This is the tilting body of a robot's wrist. It carries the gripper's plate and swings 90 degrees about x. Datum: the pivot's axis and the middle of its length; sizes in mm, gripper down.

- Pivot: a 10 mm pin between cheeks 62 apart. Two flanged bushes, 16 outside and 7 long, with 3 mm flanges, and a 0.2 shim at each end
- Drive: a pin at y = -26, z = 26, in a bush of 10 outside and 12 long. Links run on both sides of it. Force up to 754 N
- Stops: two shock absorbers at x = 23, y = -27 and +27. Their stop faces lie at z = 13; one works at each end of the swing.
- Gripper's plate: seat at z = -38, centred on y = -29; four M5 on 22 x 26, two 6 mm dowels 42 apart
- Payload 5 kg
- 400 a year

The piece hangs at the end of a fast arm, so it is aluminium, milled from bar and anodised.

Its body is 55.56 mm wide. That fills the 62 mm between the cheeks, less flanges and shims, with 0.04 mm of float. One 16 mm bore runs right through and is reamed in one set-up, so both bushes line up.

The lever is only 12 mm wide, to fit between the links. At its root, 13 mm below the pin, 754 N gives 9.8 N m on 12 x 18 mm, about 15 MPa.

The body's top and its front both lie 13 mm from the pivot. After a quarter turn the front is where the top was, so the two absorbers can stand side by side at one height.

A tail reaches back to y = -52 over the gripper's plate. The plate's threads and dowel holes are cut there in a jig; the dowels are a press fit.

CAD program (build123d, mm):

```python
"""Wrist rocker. Its origin lies on the pivot. Its top meets one shock absorber at 0 degrees, and its front the other at 90."""

from build123d import *

X = Vector(1, 0, 0)
Z = Vector(0, 0, 1)
DOWN = (Align.CENTER, Align.CENTER, Align.MAX)
PITCH = {3: 0.5, 4: 0.7, 5: 0.8, 6: 1, 8: 1.25, 10: 1.5, 12: 1.75}
PRESS_FIT = 0.02
CRANK = 26
LINK_PIN = 8
EYE_W = 12
LEVER_D = 18
PIVOT_Y = 29
FORK_GAP = 62
BUSH_D = 16
BUSH_FLANGE_T = 3
SHIM_T = 0.2
END_FLOAT = 0.04
ROCKER_W = FORK_GAP - 2 * (BUSH_FLANGE_T + SHIM_T) - END_FLOAT
ROCKER_HUB, ROCKER_TAIL, ROCKER_HEEL, ROCKER_DROP = 13, 52, 18, 38
TOOL_SCREWS = (22, 26)
TOOL_DOWELS = 42


def facing(point, out, across=None):
    """The place at a point whose z looks along out."""
    return Plane(origin=point, x_dir=across, z_dir=out).location


def grid(first, second, at=(0, 0)):
    """The corners of a rectangle about a point."""
    return [(at[0] + a * first / 2, at[1] + b * second / 2) for a in (-1, 1) for b in (-1, 1)]


def prism(plane, outline, length, mode=Mode.ADD):
    """Extrudes a polygon; a third number rounds that corner."""
    with BuildSketch(plane) as sketch:
        Polygon(*[p[:2] for p in outline], align=None)
        for u, v, radius in (p for p in outline if len(p) == 3):
            fillet(sketch.vertices().sort_by_distance((u, v, 0))[0], radius)
    extrude(sketch.sketch, length, dir=plane.z_dir, mode=mode)


def at_x(x):
    """The plane of y and z at x; it looks along +x."""
    return Plane.YZ.offset(x)


def bore(points, out, d, depth):
    """Holes into the face that looks along out."""
    with Locations(*[facing(p, out) for p in points]):
        Cylinder(d / 2, depth, align=DOWN, mode=Mode.SUBTRACT)


def tap_blind(points, out, m, depth):
    """Blind threads; the tap drill goes three pitches further."""
    bore(points, out, m, depth)
    bore(points, out, m - PITCH[m], depth + 3 * PITCH[m])


ROCKER_SCREWS = grid(*TOOL_SCREWS, (0, -PIVOT_Y))
TOOL_DOWEL_X = (-TOOL_DOWELS / 2, TOOL_DOWELS / 2)

hub, front, rear, tip = ROCKER_HUB, LEVER_D / 2 - CRANK, -LEVER_D / 2 - CRANK, CRANK + LEVER_D / 2
foot = [(-ROCKER_TAIL, -ROCKER_HEEL, 8), (-ROCKER_TAIL, -ROCKER_DROP), (hub, -ROCKER_DROP)]
with BuildPart() as rocker:
    prism(at_x(-ROCKER_W / 2), [*foot, (hub, hub, hub), (rear, hub)], ROCKER_W)
    prism(at_x(-EYE_W / 2), [*foot, (0, hub), (front, hub, 7), (front, tip, 8), (rear, tip, 8), (rear, hub, 7)], EYE_W)
    bore([(ROCKER_W / 2, 0, 0)], X, BUSH_D, ROCKER_W)
    bore([(EYE_W / 2, -CRANK, CRANK)], X, LINK_PIN + 2, EYE_W)
    tap_blind([(x, y, -ROCKER_DROP) for x, y in ROCKER_SCREWS], -Z, 5, 12)
    bore([(x, -PIVOT_Y, -ROCKER_DROP) for x in TOOL_DOWEL_X], -Z, 6 - PRESS_FIT, 14)

result = rocker.part
```
